A breaker hangs by a fixed hook on a 35 mm rail; this clip secures the lower lip. x runs back from the rail's front face, y up from the breaker's lower end.

- The lip is 1 or 1.5 mm thick, with its edge at y = 25.2 mm. The clip snaps over it, takes up either thickness, and frees it when pulled down 3 mm.
- Case: a channel 7.4 mm wide, open at the back, with side grooves 13.9 mm wide overall, from x = 0.65 to 2.7 and y = 10.45 to 21.05 mm. Below y = 5.7 mm the space is 14.9 mm wide.
- Spring: 2.5 mm outside, 12.5 mm long, axis at x = 2, standing on a case lug at y = 10 mm that reaches x = 2.4.
- A terminal shutter reaches x = 3.45 mm below y = 3.2 mm.
- A screwdriver must reach the clip beside a wire in a 9.3 mm mouth.
- Nothing beyond x = 5.5 mm. Handling may load the clip with 80 N. 500,000 a year.

The clip slides in plastic grooves and must snap over steel, so I mould it in acetal, which is tough and slides well dry.

Its body is 7 mm wide. Wings 11 mm across run in the side grooves; they are 7.5 mm high, which leaves 3 mm of travel, and the groove ends are the stops. A pocket 2.9 mm wide holds the spring, which pushes the clip up.

At the upper stop the tip reaches y = 27.6 mm, 2.4 mm past the lip's edge; on a 1.5 mm lip it settles 1.3 mm lower. Its back is sloped, so pushing the breaker on drives the clip down. The face toward the lip is a wedge, rising from x = 0.85 to 1.6 mm, and so it tightens on a 1 mm or a 1.5 mm lip. A hard pull may slide the wedge back; the flat above it then still holds 0.9 mm of lip.

At the foot, ears 14 mm across stand out on both sides of the wire for the screwdriver. The face is stepped back there to clear the lug and shutter.

The 80 N sets the ears' height. Beside the wire a screwdriver bears on one ear, about 2.3 mm out from the body; 80 x 2.3 = 184 N mm on the root of a 2 mm ear, 1.7 mm thick and 1.9 mm high, would give 180 MPa, and acetal yields at about 65 MPa. So the ears are 3.5 mm high, up to y = 3.5 mm, with a 0.5 mm radius where they meet the body: their root is 3.4 mm high, which brings the stress to 56 MPa, and 2.2 mm is left above them for the blade.

CAD program (FreeCAD, mm):

```python
"""Rail clip, at its upper stop. Here x runs across the clip, y up as in the brief, and z back from the rail's front face (the brief's x)."""

import FreeCAD as App
import Part
from FreeCAD import Vector
from math import radians, tan

HEIGHT = 85
DRAFT = 0.6
MIDDLE = HEIGHT / 2
BACK = 5.5
FOOT = 4
RAIL_LOW = MIDDLE - 17.7
RAIL_SLOT = 1.6
CLIP_W, WING_W, EAR_W, CLIP_FACE, CLIP_TRAVEL, WING_LOW, WING_TOP, LUG_TOP = 7, 11, 14, 0.85, 3, 13.5, 21, 10
EAR_TOP, EAR_R = 3.5, 0.5  # one ear alone takes the screwdriver's 80 N; the radius is at its root
CLIP_TIP, CLIP_POCKET = RAIL_LOW + 2.8, (-1.45, 1.45, LUG_TOP - 2, LUG_TOP + 12.5)
CLIP_STEPS = [(6.6, 3.8), (LUG_TOP + CLIP_TRAVEL + 0.2, 2.55)]  # up to these heights its face is set back, for the shutter and for the case's lug
CLIP_WEDGE = [(RAIL_LOW + 0.5, CLIP_FACE), (RAIL_LOW + 1.9, RAIL_SLOT), (CLIP_TIP + 1, RAIL_SLOT), (CLIP_TIP + 1, CLIP_FACE)]  # presses the lip home
CLIP_SPRING = dict(wire=0.45, outer=2.5, active_coils=16, free_length=14.5, fitted_length=CLIP_POCKET[3] - LUG_TOP)


def drafted(span, amount):
    """Extrudes a rectangle (x0, x1, y0, y1) from the clip's face with the mould's draft."""
    x0, x1, y0, y1 = span
    wires = []
    for height in (0, amount):
        d = height * tan(radians(DRAFT))
        z = CLIP_FACE + height
        wires.append(Part.makePolygon([
            Vector(x0 + d, y0 + d, z),
            Vector(x1 - d, y0 + d, z),
            Vector(x1 - d, y1 - d, z),
            Vector(x0 + d, y1 - d, z),
            Vector(x0 + d, y0 + d, z),
        ]))
    return Part.makeLoft(wires, True, True)


def across(points):
    """Extrudes a side profile of (y, z) points over the whole width."""
    corners = [Vector(-EAR_W, y, z) for y, z in points]
    return Part.Face(Part.makePolygon(corners + corners[:1])).extrude(Vector(2 * EAR_W, 0, 0))


# a screwdriver pulls either ear down, beside the wire and behind the terminal's wall
part = drafted((-CLIP_W / 2, CLIP_W / 2, 0, CLIP_TIP), BACK - CLIP_FACE)
part = part.fuse(drafted((-EAR_W / 2, EAR_W / 2, 0, EAR_TOP), BACK - CLIP_FACE)).removeSplitter()
roots = [e for e in part.Edges if all(abs(abs(v.X) - CLIP_W / 2) < 0.1 and abs(v.Y - EAR_TOP) < 0.1 for v in e.Vertexes)]
part = part.makeFillet(EAR_R, roots)
part = part.fuse(drafted((-WING_W / 2, WING_W / 2, WING_LOW, WING_TOP), 1.6)).removeSplitter()
part = part.cut(drafted(CLIP_POCKET, CLIP_SPRING["outer"]))

for top, depth in CLIP_STEPS:
    part = part.cut(Part.makeBox(2 * EAR_W, top + 1, depth, Vector(-EAR_W, -1, 0)))
part = part.cut(Part.makeBox(2 * EAR_W, RAIL_LOW - 1.5 - 9, BACK - FOOT - 0.2, Vector(-EAR_W, 9, FOOT + 0.2)))
part = part.cut(across(CLIP_WEDGE))
part = part.cut(across([(CLIP_TIP, RAIL_SLOT + 0.5), (CLIP_TIP, BACK), (RAIL_LOW, BACK)]))  # the ramp that rides over the lip

result = part.removeSplitter()
Part.show(result)
```
